- Keeps hands out of the right track of a cleaning robot, from its outer side.
- Coordinates: x outward from the robot's middle, y rearward, z up from the glass.
- Track: outer edge at x = 270, pulley at x = 271. The wheels' centres are at y = 215 and 665, z = 68; the tread's radius is 68.
- Supports: three 14 mm spacers end at x = 274, at y = 328, 440 and 552, z = 41, each with an M5 screw.
- Deck above: skirt's outer face at x = 298, lower edge at z = 144, M5 threads at y = 330 and 560, z = 153. Its top slopes from z = 190 at y = 450 to 146 at the front and 139 at the rear. Both ends turn down: the front one to z = 129, with its inner face at y = 176.5, and the rear one to z = 74, with its inner face at y = 736.5.
- A fixed carrying handle of 20 mm tube passes through, with legs at y = 318 and 478, z = 98. The guard must come off over it.
- Outdoors; hand knocks must not push it into the track.
- 200 a year.

The guard is a long flat shield with its supports in two planes, which suits 1.5 mm 5052, laser-cut and folded.

The web stands on the three spacers, 3 mm clear of the pulley. Its top edge folds outward at z = 135 and runs 24 mm to the deck's skirt, then turns up as a lip for two screws. This closes the gap above the web, and the two folds stiffen the long edge. The lip is highest between the screws, at z = 162, and tapers to 143 at its ends with the deck's slopes.

The lower edge, 12 mm above the glass, has a 14 mm flange outward between the wheel centres. Both flanges point away from the track, so neither can catch it.

One slot of 183 x 23 mm passes the whole handle, which is 180 x 20 mm, with 1.5 mm all round. The guard therefore comes off with seven screws, two of them in the slot's cover, while the handle stays. The very front of the tread remains uncovered.

The guard alone does not keep hands out: between the handle's legs the slot is open over 140 x 23 mm, just where a hand grips, and fingers can reach the running track and rollers through it. A cover closes it there, with two M4 x 6 screws in self-clinching nuts on the web's inner face, at y = 398, z = 79 and 117. The web has the holes for these nuts, 7.5 mm from the slot's edges. The cover is a piece of its own, and is asked of its designer: 137 x 50 mm of the same sheet, with two 4.5 mm holes 38 mm apart. It leaves 1.5 mm beside each leg, and comes off first, downward behind the grip. The robot must not run without it.

The model, in build123d:

```python
"""Right track guard. Shuts the track's side up to the deck. Both long edges are folded outward, and the upper one has a lip on the deck's skirt; it comes off over the carrying handle.

Here x runs rearward and y up, from the same zeros as the brief's y and z; z runs outward from the web's inner face, which is the brief's x = 274."""

from math import pi
from build123d import *

CLEAR = {3: 3.4, 4: 4.5, 5: 5.5, 6: 6.6, 8: 9}
T10_PITCH = 10
T10_UNDERSIZE = 1.85
T10_TOOTH = (2.5, 5.3, 3.5)
DECK_X = 298
GRIP_D = 20
GRIP_SPAN = 160
GRIP_Y = 398
GRIP_Z = 98
COVER_NUT_D, COVER_NUTS = 5.4, [(GRIP_Y, GRIP_Z + s * 19) for s in (-1, 1)]  # M4 self-clinching nuts; they hold the cover over the slot between the handle's legs
TRACK_TEETH = 38
TRACK_RUN = 45
AXLE_Z, IDLER_Y, TRACK_SPAN = 68, 215, TRACK_RUN * T10_PITCH
DRIVE_Y, TRACK_Y = IDLER_Y + TRACK_SPAN, IDLER_Y + TRACK_SPAN / 2
PULLEY_D = TRACK_TEETH * T10_PITCH / pi - T10_UNDERSIZE
IDLER_D = PULLEY_D - 2 * T10_TOOTH[0]
ROLLER_D = 60
ROLLER_PITCH = 112
ROLLER_Y = [TRACK_Y + k * ROLLER_PITCH for k in (-1, 0, 1)]
ROLLER_Z = AXLE_Z - IDLER_D / 2 + ROLLER_D / 2
SHIELD_X = 274
SHIELD_T = 1.5
SHIELD_HEM = 14
SHIELD_Y, SHIELD_Z, SHIELD_NOSE = (179, 735), (12, 135), (159, 126)  # ends of the top flange, both flanges' heights, and the corner beside the idler
SHIELD_LIP_Z, SHIELD_SCREWS = (143, 162), [(330, 153), (560, 153)]  # the lip on the deck's skirt: its top at the ends and in the middle, and its screws
ROLLER_AXES = [(y, ROLLER_Z) for y in ROLLER_Y]
Z = Vector(0, 0, 1)


def outline(corners):
    """A closed sketch through corners (x, y) or (x, y, radius)."""
    area = sum(a[0] * b[1] - b[0] * a[1] for a, b in zip(corners, [*corners[1:], corners[0]]))
    with BuildSketch() as sketch:
        Polygon(*[c[:2] for c in (corners if area > 0 else corners[::-1])], align=None)
        for x, y, radius in (c for c in corners if len(c) > 2):
            fillet(sketch.vertices().sort_by_distance((x, y, 0))[0], radius)
    return sketch.sketch


def holes(*rows):
    """A sketch of round holes; each row is (diameter, centres)."""
    with BuildSketch() as sketch:
        for d, centres in rows:
            with Locations(*centres):
                Circle(d / 2)
    return sketch.sketch


def strip(path, t, r=None):
    """Section of a bent sheet that lies t thick to the right of path, with an inside radius of r, or else of t."""
    points, r = [Vector(*p) for p in path], r or t
    ways = [(b - a).normalized() for a, b in zip(points, points[1:])]
    near, far = [], []
    for p, come, go in zip(points, [ways[0], *ways], [*ways, ways[-1]]):
        q = p + (come + go).cross(Z) * (t / (1 + come.dot(go)))
        turn = come.cross(go).Z
        radii = [(), ()] if abs(turn) < 1e-6 else [(r + t,), (r,)] if turn < 0 else [(r,), (r + t,)]
        near.append((p.X, p.Y, *radii[0]))
        far.append((q.X, q.Y, *radii[1]))
    return outline(near + far[::-1])


t, (front, rear), (low, high), (nose_y, nose_z) = SHIELD_T, SHIELD_Y, SHIELD_Z, SHIELD_NOSE
out, (end, crest), r = DECK_X - SHIELD_X, SHIELD_LIP_Z, 2 * SHIELD_T
web = [(nose_y, low + r, AXLE_Z - low - r), (rear, low + r, rear - DRIVE_Y - r), (rear, high - r), (front, high - r), (front, nose_z), (nose_y, nose_z, 12)]
above_lip = [(front, end), (SHIELD_SCREWS[0][0] - 20, crest), (SHIELD_SCREWS[1][0] + 20, crest), (rear, end), (rear, crest + t), (front, crest + t)]
with BuildPart() as guard:
    with BuildSketch():
        add(outline(web))
        with Locations((GRIP_Y, GRIP_Z)):
            SlotCenterToCenter(GRIP_SPAN, GRIP_D + 3, mode=Mode.SUBTRACT)
        add(holes((CLEAR[5], ROLLER_AXES), (COVER_NUT_D, COVER_NUTS)), mode=Mode.SUBTRACT)
    extrude(amount=t)
    extrude(Plane.YZ.offset(front) * strip([(crest + t, out), (high, out), (high, 0), (high - 2 * r, 0)], t), rear - front)
    extrude(Plane.YZ.offset(IDLER_Y) * strip([(low + 2 * r, 0), (low, 0), (low, SHIELD_HEM)], t), TRACK_SPAN)
    extrude(Plane.XY.offset(out) * outline(above_lip), t, mode=Mode.SUBTRACT)
    extrude(Plane.XY.offset(out) * holes((CLEAR[5] + 0.5, SHIELD_SCREWS)), t, mode=Mode.SUBTRACT)

result = guard.part
```
